Background: the upper arm of a picking robot is a steel tube that swings about a drive shaft. The hub joins the two. Datum: the end face of the sleeve on that shaft.

- Sleeve: 48 mm across, bore 20 mm, six M6 threads 10.5 mm deep on a 36 mm circle at 22.5, 67.5, 157.5, 202.5, 247.5 and 337.5 degrees. Two 6 mm dowels stand out 10 mm on the same circle at 112.5 and 292.5. Angles run anticlockwise from the arm tube, seen from the front.
- The shaft ends 10 mm inside the sleeve and has an M6 thread 17 mm deep, which should tie the arm on as well.
- Arm tube: S355, 44.45 mm outside at its root, its axis square to the shaft and 26 mm in front of the datum. Its end is cut to suit the hub.
- Torque 200 N m, reversing.
- Other links pass 66 mm in front of the datum.
- The arm must come off from the front. Yearly need: 120.

The tube is S355, so the hub is too, and the two are welded. I turn it 52 mm across and 54 mm long. The 44.45 mm tube then leaves about 4 mm of hub behind it and 6 mm in front for the seam, and the hub ends 12 mm short of the passing links.

Welding pulls the piece out of true. The face, the pilot and the holes are therefore finished afterwards, in the arm's jig. The pilot is 5 mm long with 0.04 mm of play in the sleeve's bore, and two dowels fix the angle.

Six long M6 screws go in from the front on the 36 mm circle, where 200 N m is 11 kN in all. A seventh, in the centre, reaches the shaft. All heads sink into counterbores 13 mm deep. The outer six leave 2.5 mm of metal at the rim, less at the chamfered front edge.

The model, in CadQuery:

```python
"""Arm hub."""

import math
import cadquery as cq

LEAD_IN = 0.5
MOUTH_BREAK = 0.3  # chamfer on the mouths of the screw holes
TIGHT = 0.02  # the dowel holes are this much over size, so that the hub slides onto the dowels
CLEAR = {4: 4.5, 5: 5.5, 6: 6.6, 8: 9, 10: 11}
COUNTERBORE = {6: 11, 8: 15, 10: 18}
RING_SCREWS = (22.5, 67.5, 157.5, 202.5, 247.5, 337.5)  # angles of six screws and two dowels
RING_DOWELS = (112.5, 292.5)
GEAR_SHAFT = 20
HUB_D, HUB_L, HUB_EDGE = 52, 54, 2
HUB_PILOT_L, HUB_CIRCLE, HUB_SINK = 5, 36, 13
HUB_DOWEL_D, HUB_DOWEL_DEEP = 6, 10
PILOT_PLAY = 0.04


def polar(radius, angle):
    return (radius * math.cos(math.radians(angle)), radius * math.sin(math.radians(angle)))


def circle_of(diameter, angles):
    """Points on a bolt circle."""
    return [polar(diameter / 2, a) for a in angles]


def rims(piece, d, *heights):
    """The round edges of that diameter at those heights."""
    return [
        e
        for e in piece.edges("%CIRCLE").vals()
        if abs(2 * e.radius() - d) < 1e-3 and any(abs(e.Center().z - z) < 1e-3 for z in heights)
    ]


hub = (
    cq.Workplane("XY")
    .circle(HUB_D / 2)
    .extrude(HUB_L)
    .faces("<Z")
    .workplane()
    .circle((GEAR_SHAFT - PILOT_PLAY) / 2)
    .extrude(HUB_PILOT_L)
)
hub = hub.newObject(rims(hub, HUB_D, HUB_L)).chamfer(HUB_EDGE)
hub = hub.newObject(rims(hub, HUB_D, 0) + rims(hub, GEAR_SHAFT - PILOT_PLAY, -HUB_PILOT_L)).chamfer(LEAD_IN)
hub = (
    hub.faces(">Z")
    .workplane(origin=(0, 0, HUB_L))
    .pushPoints([(0, 0), *circle_of(HUB_CIRCLE, RING_SCREWS)])
    .cboreHole(CLEAR[6], COUNTERBORE[6], HUB_SINK)
)
hub = hub.newObject(rims(hub, COUNTERBORE[6], HUB_L) + rims(hub, CLEAR[6], 0, -HUB_PILOT_L)).chamfer(MOUTH_BREAK)

dowel_holes = (
    cq.Workplane("XY")
    .pushPoints(circle_of(HUB_CIRCLE, RING_DOWELS))
    .circle((HUB_DOWEL_D + TIGHT) / 2)
    .extrude(HUB_DOWEL_DEEP + 1)
)

result = hub.cut(dowel_holes)
```
